- Closes the rear of a servo motor and carries the parts below; 400 a year, coolant splash.
- Datum: stator's rear face; angles from the cable side toward the top.
- Stator: 180 square, R25 corner channels centred 112 out; spigot 157.93x3; four M6 from 30°, 4 mm dowel at 240°, circle 186; end turns 147 across, 24.5 deep with their thermal switch.
- Brake, 50 N m: 134.93 across, seated at 74; four M5, circle 92, from 60°.
- Rear face at 89: bearing holder's spigot 73.93, four M5, circle 92, from 15°; encoder, four M5 from 65°, dowel 200°, circle 134.
- Terminal box: face 102 out, centre at 50.5; seal line 72x71, 2.5 forward. Holes (forward, down): M5 (-26,±27), (30,±18), (10,-27.5); M4 (-6,±24.5); M2.5 (9,28), (25,28); leads (21.5,0).
- M8 lifting eye: 77 opposite the box, 63 up, at 12.5.

Several round seats must share one axis, and a box and a lifting eye hang on the outside. That calls for a casting with machined seats. At 400 a year I choose sand-cast A356: a pattern is cheap, and the alloy is tight against coolant.

The mouth lies down over a core, with 1° of draft outside and 1.5° in the cavity. The stator's 158 spigot bore, the brake's 135 seat and the holder's 74 bore are turned in one chucking, so bearing and brake line up with the stator. Round the end turns the room is opened to 156, which leaves 4.5 mm to the winding. The cavity's thinnest wall, under the corner channels at the spigot, is about 8 mm.

The rear wall is 15 thick and takes 10 mm threads for holder and encoder. The box pad has a groove 4.5 wide and 1.6 deep for the seal, so the box lies metal on metal and earths through it. A pad for the eyebolt stands in each channel; the upper one opposite the box is tapped.

The model, in FreeCAD:

```python
"""Rear housing. z = 0 is the stator's rear face, and the housing runs to -z; x points to the terminal box, y up.

STACK_REAR, REAR_FACE, BRAKE_SEAT, BOX_AT and the second figure of REAR_EYE count from the motor's mounting face, 225 ahead of the stator's rear face.
"""

import math
import FreeCAD as App
import Part
from FreeCAD import Vector

FRAME = 180
FLAT = 102  # width of each side between its lands
CHANNEL_R, CHANNEL_AT = 25, 112  # corner channels, for a spanner on the mounting bolts
DRAFT, BLEND, CAST_EDGE = 1, 3, 2  # of the castings: degrees, radius in inside corners, radius on edges
STACK_REAR = -225
REAR_FACE = -314
CAVITY_D, HEAD_ROOM_D, HEAD_ROOM_L = 152, 156, 30  # as cast, and as machined round the end turns
SPIGOT_D = 158
SPIGOT_DEPTH = 3.5
LEAD_IN = 0.5
BAR_CIRCLE = 186
BOLT_ANGLE = 120
DOWEL_D, DOWEL_L, DOWEL_ANGLE = 4, 12, 240
CLEAR = {2.5: 3.1, 3: 3.4, 4: 4.5, 5: 5.5, 6: 6.6}
PITCH = {2.5: 0.45, 3: 0.5, 4: 0.7, 5: 0.8, 6: 1, 8: 1.25, 12: 1.75}
TAP_DRILL = {2.5: 2.05, 3: 2.5, 4: 3.3, 5: 4.2, 6: 5, 8: 6.8, 12: 10.2}
RUN_OUT = 3  # pitches of drilled hole under a blind thread
DOWEL_HOLE, DOWEL_DEPTH = DOWEL_D + 0.3, DOWEL_L / 2 + 1  # the spigots centre, the dowels only clock
EYE_SPOT = 17
EYE_THREAD = 15
BRAKE_SEAT = -299
BRAKE_D = 135
BRAKE_RECESS = 2
BRAKE_MOUNT_ANGLE = 60
REAR_L = STACK_REAR - REAR_FACE
EYE_PAD_L, EYE_PAD_TOP, REAR_EYE = 23, 63, (-77, -237.5)
BOX_PAD_W, BOX_PAD_TOP = 80, 102
HOLDER_D = 74
HOLDER_CIRCLE = 92
REAR_THREAD, REAR_FLOOR = 10, BRAKE_SEAT - STACK_REAR
REAR_MOUTH = [(SPIGOT_D, 0, LEAD_IN), (SPIGOT_D, -SPIGOT_DEPTH), (HEAD_ROOM_D, -SPIGOT_DEPTH), (HEAD_ROOM_D, -HEAD_ROOM_L), (HEAD_ROOM_D - 8, -HEAD_ROOM_L - 4)]
REAR_BORE = [(BRAKE_D, REAR_FLOOR + BRAKE_RECESS, 0.5), (BRAKE_D, REAR_FLOOR), (HOLDER_D, REAR_FLOOR, 0.5), (HOLDER_D, -REAR_L, 0.8)]
BOX_AT = -275.5
BOX_GASKET_X, BOX_GASKET_SIZE, BOX_GASKET_R = 2.5, (72, 71), 7  # its middle line
BOX_GROOVE_W = 4.5
BOX_GROOVE_DEPTH = 1.6
LEAD_HOLE = 26
LEAD_HOLE_X = 21.5
BOX_SCREWS = [(x, side * y) for x, y in ((-26, 27), (30, 18)) for side in (-1, 1)]
BLOCK_X = -6
BLOCK_FIX = 24.5
EARTH_AT = (10, -27.5)  # on a bare spot of the terminal box's floor
STRIP_AT = (17, 28)
STRIP_PITCH = 8
PAD_HOLES = {5: [*BOX_SCREWS, EARTH_AT], 4: [(BLOCK_X, side * BLOCK_FIX) for side in (-1, 1)], 2.5: [(STRIP_AT[0] + side * STRIP_PITCH, STRIP_AT[1]) for side in (-1, 1)]}
PAD_THREAD = 10
ENCODER_ANGLE = 20
ENC_CIRCLE = 134
ENC_DOWEL_ANGLE = 180
TAPER = math.tan(math.radians(DRAFT))
ORIGIN, Z_AXIS = Vector(0, 0, 0), Vector(0, 0, 1)


def polar(r, angle):
    return r * math.cos(math.radians(angle)), r * math.sin(math.radians(angle))


def circle_of(d, count, start=0):
    return [polar(d / 2, start + 360 * k / count) for k in range(count)]


def chamfered(rows):
    """The corners (diameter, z) of a closed turned profile, with its chamfers cut."""
    out = []
    for before, row, after in zip([rows[-1], *rows], rows, [*rows[1:], rows[0]]):
        if len(row) == 2:
            out.append(row)
            continue
        for other in (before, after):
            dr, dz = (other[0] - row[0]) / 2, other[1] - row[1]
            out.append((row[0] + 2 * row[2] * dr / math.hypot(dr, dz), row[1] + row[2] * dz / math.hypot(dr, dz)))
    return out


def turned(rows):
    """A half section of corners (diameter, z), revolved about z."""
    points = [Vector(d / 2, 0, z) for d, z in rows]
    section = Part.Face(Part.makePolygon(points + points[:1]))
    return section.revolve(ORIGIN, Z_AXIS, 360)


def bore(rows):
    """All that lies inside a bore; its mouths are chamfered outward."""
    first, last = rows[0], rows[-1]
    corners = chamfered([(first[0] + 10, first[1]), *rows, (last[0] + 10, last[1])])
    return turned([(0, first[1]), *corners[1:-1], (0, last[1])])


def drill_depth(d, thread):
    return thread + RUN_OUT * PITCH[d]


def tapped(d, thread, place):
    """A blind tapped hole into -z of its place: the thread at its major diameter, then the tap drill with its point."""
    core, deep = TAP_DRILL[d], drill_depth(d, thread)
    hole = turned([(0, 0), (d, 0), (d, -thread), (core, -thread), (core, -deep), (0, -deep - 0.3 * core)])
    return hole.transformed(place.toMatrix())


def facing(origin, way):
    return App.Placement(Vector(*origin), App.Rotation(Z_AXIS, Vector(*way)))


def drafted(x, y, length, width, depth):
    """A block with its low corner at x, y, pulled from z = 0 to -depth, narrowing by the draft."""
    inset = depth * TAPER
    block = Part.makeWedge(
        x, 0, y, y + inset, x + inset,
        x + length, depth, y + width, y + width - inset, x + length - inset,
    )
    return block.rotated(ORIGIN, Vector(1, 0, 0), -90)


def frame_body():
    """The body: a square with a channel between two lands at each corner."""
    across_lands = (FRAME + FLAT) / math.sqrt(2)
    square = drafted(-FRAME / 2, -FRAME / 2, FRAME, FRAME, REAR_L)
    lands = drafted(-across_lands / 2, -across_lands / 2, across_lands, across_lands, REAR_L)
    body = square.common(lands.rotated(ORIGIN, Z_AXIS, 45))
    channel = Part.makeCone(CHANNEL_R + REAR_L * TAPER, CHANNEL_R, REAR_L, Vector(*polar(CHANNEL_AT, 45), -REAR_L))
    return body.cut([channel.rotated(ORIGIN, Z_AXIS, 90 * k) for k in range(4)])


def gasket_block(width, depth):
    """A rounded block round the middle line of the terminal box's gasket, into -z."""
    length, height = BOX_GASKET_SIZE[0] + width, BOX_GASKET_SIZE[1] + width
    block = Part.makeBox(length, height, depth, Vector(BOX_GASKET_X - length / 2, -height / 2, -depth))
    corners = [e for e in block.Edges if abs(e.CenterOfMass.z + depth / 2) < 0.01]
    return block.makeFillet(BOX_GASKET_R + width / 2, corners)


BOLTS = circle_of(BAR_CIRCLE, 4, BOLT_ANGLE)
DOWEL_AT = polar(BAR_CIRCLE / 2, DOWEL_ANGLE)
HOLDER_SCREWS = circle_of(HOLDER_CIRCLE, 4, 15)
BRAKE_MOUNTS = circle_of(HOLDER_CIRCLE, 4, BRAKE_MOUNT_ANGLE)
ENC_TAPS = circle_of(ENC_CIRCLE, 4, 45 + ENCODER_ANGLE)
ENC_DOWEL_SEAT = polar(ENC_CIRCLE / 2, ENC_DOWEL_ANGLE + ENCODER_ANGLE)


def as_cast(edge):
    """Whether an edge is clear of the faces that are machined."""
    centre = edge.CenterOfMass
    return -REAR_L + 1 < centre.z < -1 and centre.x < BOX_PAD_TOP - 1


def is_outer(edge):
    """Whether an edge of the unrounded casting is an outside corner."""
    centre = edge.CenterOfMass
    if abs(centre.z + EYE_PAD_L) < 0.01:
        return isinstance(edge.Curve, Part.Line) and edge.Length > 10
    return math.hypot(centre.x, centre.y) > 100


def is_root(edge):
    """Whether a pad meets the body at this edge of the rounded casting."""
    centre = edge.CenterOfMass
    if edge.Length <= 10:
        return False
    if abs(centre.z + EYE_PAD_L) < 0.01:
        return not isinstance(edge.Curve, Part.Line)
    return abs(centre.y) < BOX_PAD_W / 2 + 2


def rear_casting():
    """The rear housing's cast form; z = 0 is its face on the stack."""
    floor, back = REAR_FLOOR + BRAKE_RECESS, -REAR_L
    # an eyebolt pad in each channel, so that the motor can hang any way up
    eye_pad = drafted(-FRAME / 2, EYE_PAD_TOP + 0.5 - 22, 34, 22, EYE_PAD_L)
    pads = [eye_pad.rotated(ORIGIN, Z_AXIS, 90 * k) for k in range(4)]
    # the terminal box's pad
    inner = CAVITY_D / 2 + 4
    points = [Vector(inner, side * (BOX_PAD_W / 2 + (z + REAR_L) * TAPER), z) for side, z in ((-1, back), (1, back), (1, 0), (-1, 0))]
    box_pad = Part.Face(Part.makePolygon(points + points[:1])).extrude(Vector(BOX_PAD_TOP - inner, 0, 0))
    casting = frame_body()
    for pad in [*pads, box_pad]:
        casting = casting.fuse(pad).removeSplitter()
    # lands and pads are rounded, all but the edges of the faces that are machined, and the pads blend into the sides
    casting = casting.makeFillet(CAST_EDGE, [e for e in casting.Edges if as_cast(e) and is_outer(e)])
    casting = casting.makeFillet(BLEND, [e for e in casting.Edges if as_cast(e) and is_root(e)])
    cavity = Part.makeCone((CAVITY_D + 3 * TAPER * floor) / 2, CAVITY_D / 2, -floor, Vector(0, 0, floor))
    cavity = cavity.makeFillet(3, [e for e in cavity.Edges if abs(e.CenterOfMass.z - floor) < 0.01])
    return casting.cut(cavity)


housing = rear_casting()
housing = housing.cut(bore(REAR_MOUTH))
housing = housing.cut(bore(REAR_BORE))

holes = [Part.makeCylinder(CLEAR[6] / 2, REAR_L + 2, Vector(x, y, -REAR_L - 1)) for x, y in BOLTS]
holes += [Part.makeCylinder(CLEAR[5] / 2, REAR_L + 2, Vector(x, y, -REAR_L - 1)) for x, y in BRAKE_MOUNTS]
holes.append(Part.makeCylinder(DOWEL_HOLE / 2, DOWEL_DEPTH, Vector(*DOWEL_AT, -DOWEL_DEPTH)))
holes.append(Part.makeCylinder(DOWEL_D / 2, DOWEL_L / 2, Vector(*ENC_DOWEL_SEAT, -REAR_L)))
holes += [tapped(5, REAR_THREAD, facing((x, y, -REAR_L), (0, 0, -1))) for x, y in HOLDER_SCREWS + ENC_TAPS]
housing = housing.cut(holes)

eye = (REAR_EYE[0], EYE_PAD_TOP, REAR_EYE[1] - STACK_REAR)
housing = housing.cut(Part.makeCylinder(EYE_SPOT / 2, 1, Vector(*eye), Vector(0, 1, 0)))
housing = housing.cut(tapped(8, EYE_THREAD, facing(eye, (0, 1, 0))))

# on the terminal box's pad x runs along the motor's z, and z out of the pad
pad = App.Placement(Vector(BOX_PAD_TOP, 0, BOX_AT - STACK_REAR), App.Rotation(Vector(1, 0, 1), 180))
groove = gasket_block(BOX_GROOVE_W, BOX_GROOVE_DEPTH).cut(gasket_block(-BOX_GROOVE_W, BOX_GROOVE_DEPTH))
housing = housing.cut(groove.transformed(pad.toMatrix()))
lead_depth = BOX_PAD_TOP - BRAKE_D / 2
lead_hole = Part.makeCylinder(LEAD_HOLE / 2, lead_depth, Vector(LEAD_HOLE_X, 0, -lead_depth))
pad_holes = [lead_hole.transformed(pad.toMatrix())]
for d, places in PAD_HOLES.items():
    for x, y in places:
        pad_holes.append(tapped(d, PAD_THREAD, pad * App.Placement(Vector(x, y, 0), App.Rotation())))
housing = housing.cut(pad_holes)

result = housing
Part.show(result)
```
